A tow tractor's front axle hangs on two leaf springs. This member carries one of them and joins the frame's front wall to its nose plate. Positions are from the rear shackle's pivot axis, x forward.

- Welded between flat plates at x = -50 and x = 680, and to a deck 80 mm above the axis.
- The pivot turns in a bush of 25 mm outside diameter, 83.6 long, lying across the member.
- The spring's fixed eye is at x = 600, 135 mm below. Its 79.8 mm bush sits between two plates welded to the member's sides.
- A bump stop's pad is welded on at x = 300, its upper face 80 mm below the axis. The M10 stud stands 4 mm above that face.
- A damper mount is welded to one side at x = 450.
- Load: 17 kN upward from the axle at worst.
- Outdoors, with salt. 300 a year.

The deck and the bump stop's pad lie 160 mm apart, and the spring's bush wants side faces 80 mm apart. A standard 160 × 80 hollow section fills exactly that, so I saw it square to 730 mm and weld it in.

With 17 kN on the bump stop, 350 mm from one end, the bending moment is 3.1 kN·m. A 6 mm wall gives about 105 cm³ of section modulus, so the stress is only some 30 MPa. The wall also has to take welds for spring plates, damper mount and pad, which is why I don't go thinner. I use S355.

The 25 mm bush seat passes through both walls at mid-height, 50 mm from the rear end, and is reamed in one pass so that the two holes line up. An 11 mm hole in the lower wall clears the end of the bump stop's stud.

CAD program (build123d, mm):

```python
"""Front rail, along z from its rear end, with x up; the shackle's pivot axis lies at x = 0, z = 50.

The constants give places on the tractor, from the ground under its rear axle.
"""

import math
from functools import cache
from types import SimpleNamespace
from build123d import *

UP = (0, 0, 1)
AHEAD = (1, 0, 0)
BACK = (-1, 0, 0)
LEFT = (0, 1, 0)


def sin(degrees):
    return math.sin(math.radians(degrees))


def cos(degrees):
    return math.cos(math.radians(degrees))


def tan(degrees):
    return math.tan(math.radians(degrees))


CLEARANCE = {3: 3.4, 6: 6.6, 8: 9, 10: 11, 12: 13.5, 16: 17.5, 20: 22}
WHEELBASE = 1900
TAIL_X, NOSE_X = -525, 2300
PANEL_T = 6
DECK_Z, DECK_FRONT = 988, 271
TAIL_LEAN, KICK_LEAN = 21.5, 18.5
FLOOR_Z = 540
KNEE_Z = FLOOR_Z + PANEL_T * sin(TAIL_LEAN)
KICK_Z = FLOOR_Z + PANEL_T * sin(KICK_LEAN)
KICK_X = DECK_FRONT + (DECK_Z - KICK_Z) * tan(KICK_LEAN)
FRONT_WALL_X, FRONT_WALL_T = 1530, 20
NOSE_T = 20
RAIL_W, RAIL_WALL = 80, 6
SHACKLE_BUSH_D = 25
U_BOLT_D = 12
BEAM_W = 80
FRONT = SimpleNamespace(name="front", x=WHEELBASE, z=270, track=1220, spring_y=255, half=300, seat=370, leaves=7, leaf_t=5, eye_z=455, travel=40,
                        rail_z=590, rail_h=160, u_half=(BEAM_W + U_BOLT_D) / 2, damper_low=(1985, 270), damper_top=(2050, 590))


def at(x, y, z, up=UP, along=None):
    """A place whose z points up and whose x points along."""
    return Plane((x, y, z), x_dir=along or (LEFT if abs(up[0]) > 0.5 else AHEAD), z_dir=up).location


def box_tube(width, height, wall, length, start=0, end=0):
    """A hollow section along z from 0; each end is mitred so that it moves by tan(angle) times x."""
    with BuildPart() as part:
        with BuildSketch(Plane.XY.offset(-width)):
            RectangleRounded(width, height, 2 * wall)
            RectangleRounded(width - 2 * wall, height - 2 * wall, wall, mode=Mode.SUBTRACT)
        extrude(amount=length + 2 * width)
        split(bisect_by=Plane((0, 0, 0), z_dir=(-sin(start), 0, cos(start))), keep=Keep.TOP)
        split(bisect_by=Plane((0, 0, length), z_dir=(-sin(end), 0, cos(end))), keep=Keep.BOTTOM)
    return part.part


def rail_ends(axle):
    """Where a rail's middle line begins and ends."""
    if axle is FRONT:
        return FRONT_WALL_X + FRONT_WALL_T, NOSE_X - NOSE_T
    return (TAIL_X + (axle.rail_z - KNEE_Z) * tan(TAIL_LEAN) + PANEL_T / cos(TAIL_LEAN), KICK_X - (axle.rail_z - KICK_Z) * tan(KICK_LEAN) - PANEL_T / cos(KICK_LEAN))


def rail(axle, start, end):
    """A frame rail along z, its height along x, with the bore of the shackle bush and room for the bump stop's stud."""
    back, front = rail_ends(axle)
    with BuildPart() as part:
        add(box_tube(axle.rail_h, RAIL_W, RAIL_WALL, front - back, start, end))
        with Locations(at(0, 0, axle.x - axle.half - back, LEFT)):
            Hole(SHACKLE_BUSH_D / 2, RAIL_W)
        with Locations(at(-axle.rail_h / 2, 0, axle.x - back, BACK)):
            Hole(CLEARANCE[10] / 2, 2 * RAIL_WALL)
    return part.part


@cache
def make_front_rail():
    return rail(FRONT, 0, 0)


result = make_front_rail()
```
